- Outer cover of a centrifuge's hinged lid. Datum: rotor axis, bench z 0, front -y; mm.
- It continues the housing, whose upper edge runs about through (0,-139,163), (±122,-118,150), (±145,-53,149), (±141,4,172), (±118,124,184). The edge is lowest, z 135, near y -77. At the back, between about x ±110, the housing is cut down to its deck, z 156; there air enters, and the lid's back swings in as it opens.
- Below lies a liner, domed from z 159 at radius 118 to z 197 round a 46 mm middle hole. Cooling air must reach that hole from the lid's back. Behind the dome lies the hinge's steel leaf, upper face z 184: from about y 110 to 141 in the middle, and from y 100 to 147 toward its ends at x ±81.
- The liner's screw towers end at (-110,-78,165) and (±98,96,186). A steel striker's upper face lies at z 167, with 3.5 tapping screws at (110,-78) and (108,-91); the latter may pull 235 N.
- Users must see the rotor stop, through a snap-in window: 29 flange, 25 bore, hooks latching 8 below the flange.
- Machine height: 240 at most.
- Ethanol wiped; 4,000 a year.

A curved cover with bosses, a window seat and an air path is a natural injection moulding. PC-ABS V0 with a 2.8 wall gives it stiffness and matches a moulded housing. The lower edge follows the housing's front and sides with a gap of 1.5, and runs on at z 185 over the open back, 29 above the deck. The top reaches z 215.

Bosses, 7 across with 2.8 holes, hang down to the towers and the striker, so all screws enter from below and none shows outside. At the striker a 13 mm screw bites 11 deep: 235 N over π x 3.5 x 11 = 121 mm² is 1.9 MPa of shear.

The window lies at z 203.5 in a shallow dish. A neck 8 deep gives its hooks an edge to catch.

A thin rib borders the air path. It is about 109 wide at the open back, narrows round the middle hole, and there ends about 1 above the liner. Toward the back its edge stays at z 186, 2 above the hinge leaf. Between dome and leaf this leaves a gap up to about 20 high on each side, where some air from the lid's sides still leaks in. Without the rib the rotor would draw from all round the lid, including its own warm exhaust.

CAD program (build123d, mm):

```python
"""Lid shell."""

from functools import cache
from math import radians, tan
from build123d import *

SHEET = 2
SKIN = [((0, -195), (0, -194, 40), 1, (0, -189.5, 53), (-189.5, 53)),
        ((63, -188), (53, -189, 47), 1.2, (48, -184.5, 57.5), (-187.5, 58.5)),
        ((109, -164), (83, -178, 74), 1.5, (73, -175, 77.5), (-180.5, 79)),
        ((138, -130.5), (97, -163, 121), 3, (86.5, -160.5, 121.5), (-163.5, 123)),
        ((148.5, -93), (104, -135, 164), 5, (93.5, -133, 162.5), (-137, 166.5)),
        ((151.5, -48), (106.5, -80, 193.5), 8, (97, -79, 191), (-80, 195.5)),
        ((151.5, 6), (103.5, -5, 205), 10, (94.5, -5, 202), (-5, 206)),
        ((146, 69), (96, 62, 211), 11, (86, 60, 207), (60, 210)),
        ((128, 128), (84, 110, 213.5), 11, (73, 100, 208), (100, 210.5)),
        ((78, 155), (53, 132, 214.5), 11, (46, 114.5, 208.5), (114.5, 210)),
        ((0, 159), (0, 137, 215), 11, (0, 118, 209.5), (118, 209.5))]
RIM_Z, WALL, LINING, FLANK_DRAFT = 22, 2.8, 2.5, 1.5
SEAM_FRONT, SEAM_CREST, SEAM_GAP = (-200, 183), 163, 1.5
SEAM_SIDE = [(-77, 133), (-48, 152), (5, 172.5), (66, 182), (125, 184), (200, 184)]  # y, z
LINER_Z = 159
DISH = [(118, LINER_Z), (108, 174), (80, 187), (42, 194), (0, 195)]  # r, z; it clears a 130 mm tube
WINDOW_D, WINDOW_BORE, WINDOW_Z, WINDOW_NECK, SIGHT_D = 29, 25, 203.5, 8, 46
DUCT_X, DUCT_Z = 58, 186
LID_SCREWS = [(110, -78, 165), (-110, -78, 165), (98, 96, 186), (-98, 96, 186)]  # z: top of the liner's tower
LOCK_ANGLE = -44
LOCK_PLAN = Rot(0, 0, LOCK_ANGLE + 90)
STRIKER_R = 145.5
STRIKER_SCREW = (-5, -6.5)
STRIKER_Z = LID_SCREWS[0][2] + SHEET
STRIKER = LOCK_PLAN * Location(Plane((1.5 * SHEET, -STRIKER_R, STRIKER_Z), (0, -1, 0), (0, 0, -1)))


def half_loop(points):
    """A curve from the front to the back of the middle plane, square to it at both ends."""
    ends = [Vector(1.05 * points[1].X, 0), Vector(-1.05 * points[-2].X, 0)]
    return Edge.make_spline(points, ends, parameters=list(range(len(points))), scale=False)


def headings(points):
    return [Vector(1, 0), *((b - a).normalized() + (c - b).normalized() for a, b, c in zip(points, points[1:], points[2:])), Vector(-1, 0)]


def between(*faces):
    return Solid.make_loft([f.outer_wire() for f in faces], ruled=True)


@cache
def skin(inset=0):
    """Housing and lid as one solid: flanks, bevel and band, set in from the outside."""
    def flank(rim, ridge, fullness, t):
        foot = Vector(*rim, RIM_Z)
        rise = Vector(ridge) - foot
        lean = min(tan(radians(FLANK_DRAFT)) * rise.Z / Vector(rise.X, rise.Y).length, 1)
        share = lean * t + (1 - lean) * t ** fullness
        return foot + Vector(rise.X * share, rise.Y * share, rise.Z * t)

    loops = [[flank(*row[:3], k / 12) for row in SKIN] for k in range(13)]
    loops += [[Vector(row[3]) for row in SKIN], [Vector(0, *row[4]) for row in SKIN]]
    crown = loops[-1]
    band = [Vector(1, 0).cross(b - a).normalized() for a, b in zip([crown[0], *crown], [*crown[1:], crown[-1]])]
    curves = []
    for k, loop in enumerate(loops[:-1]):
        moved = []
        for j, (p, way) in enumerate(zip(loop, headings(loop))):
            a, b = (band[j] if i == len(loops) - 2 else way.cross(loops[i + 1][j] - loops[i][j]).normalized() for i in (max(k - 1, 0), k))
            p = p - (a + b) * (inset / (1 + a.dot(b)))
            moved.append(p if k else Vector(p.X, p.Y, RIM_Z - inset / 2))
        curves.append(half_loop(moved))
    spine = [p - n * inset for p, n in zip(crown, band)]
    spine[:2], spine[-2:] = [moved[0], Vector(0, *tuple(crown[1] + moved[1] - loop[1])[1:])], [Vector(0, *tuple(crown[-2] + moved[-2] - loop[-2])[1:]), moved[-1]]
    middle = Edge.make_spline(spine, [(spine[1] - spine[0]) * 0.1, (spine[-1] - spine[-2]) * 0.1], parameters=list(range(len(spine))), scale=False)
    right = [Shell.make_loft([Wire([c]) for c in group]).face() for group in (curves[:-1], curves[-2:])]
    top = Shell.make_loft([Wire([c]) for c in (curves[-1], middle, curves[-1].mirror(Plane.YZ))]).face()
    bottom = Face(Wire([curves[0], curves[0].mirror(Plane.YZ)]))
    return Solid(Shell([bottom, top, *right, *(f.mirror(Plane.YZ) for f in right)]))


def under_seam(lift):
    """All that lies below the lid's seam."""
    with BuildPart() as below:
        with BuildSketch(Plane.YZ) as side:
            with BuildLine():
                Spline(SEAM_SIDE)
                Polyline(SEAM_SIDE[-1], (200, 0), (-200, 0), SEAM_FRONT, SEAM_SIDE[0])
            make_face()
            fillet(side.vertices().sort_by_distance((*SEAM_SIDE[0], 0))[0], 12)
        extrude(amount=200, both=True)
        with Locations(Location((0, -163, SEAM_CREST - 800), (90, 0, 0))):  # the seam arches across the band
            Cylinder(800, 60)
    return Pos(0, 0, lift) * below.part


def turned(*profile):
    """A solid of revolution from (r, z) corners."""
    with BuildPart() as part:
        with BuildSketch(Plane.XZ):
            Polygon(*profile, align=None)
        revolve()
    return part.part


def peg(d, low, high, draft=0.6):
    """A drafted boss or core pin: d across at low, widening toward high."""
    return turned((0, low), (d / 2, low), (d / 2 + abs(high - low) * tan(radians(draft)), high), (0, high))


def contour(*corners):
    """A flat outline from corners (x, y) or (x, y, radius)."""
    with BuildSketch() as outline:
        Polygon(*[c[:2] for c in corners], align=None)
        for x, y, radius in (c for c in corners if len(c) == 3):
            fillet(outline.vertices().sort_by_distance((x, y, 0))[0], radius)
    return outline.sketch


@cache
def lid_body(inset=0):
    """The skin with the shallow dish round the window."""
    return skin(inset) - Pos(0, 0, WINDOW_Z - inset) * turned((0, 0), (WINDOW_D / 2 + 0.5, 0), (55, 12), (0, 12))


def air_duct():
    """A rib that leads air from the lid's open back to the liner's middle hole. The rotor draws it in, and throws it out over the deck."""
    def outline(grow, z):
        r, x = SIGHT_D / 2 + 1 + grow, DUCT_X + grow
        return Pos(0, 0, z) * contour((-x, 165), (4 - r, -r, r - 2), (r - 4, -r, r - 2), (x, 165)).face()

    return between(outline(1.2, DUCT_Z), outline(1.55, 215)) - between(outline(0, DUCT_Z), outline(-0.35, 215)) - liner_dish(LINING + 1)


def liner_dish(grow=0):
    (r0, z0), *rest = DISH
    with BuildPart() as dish:
        with BuildSketch(Plane.XZ):
            with BuildLine():
                arch = Spline((r0 + 1.1 * grow, z0), *[(r + grow * (r / r0) ** 6, z + 0.9 * grow) for r, z in rest], tangents=[(-0.4, 1), (-1, 0)])
                Polyline(arch @ 1, (0, z0), arch @ 0)
            make_face()
        revolve()
    return dish.part


feet = [(x, y, z + SHEET * (k == 0)) for k, (x, y, z) in enumerate(LID_SCREWS)]  # the first also clamps the striker
feet.append((STRIKER * Pos(STRIKER_SCREW)).position)
bosses = Part() + [Pos(p) * turned((1.4, 0), (3.5, 0), (3.8, 30), (1.1, 30)) for p in feet]
bore, low = WINDOW_BORE / 2, WINDOW_Z - WINDOW_NECK
neck = turned((bore + 0.2, low), (bore + 1.8, low), (bore + 2.1, 215), (bore - 0.1, 215))
with BuildPart() as shell:
    add(lid_body() - under_seam(SEAM_GAP / 2))
    add(lid_body(WALL) - bosses - neck - air_duct(), mode=Mode.SUBTRACT)
    add(peg(WINDOW_BORE, WINDOW_Z, WINDOW_Z - WINDOW_NECK), mode=Mode.SUBTRACT)

result = shell.part
```
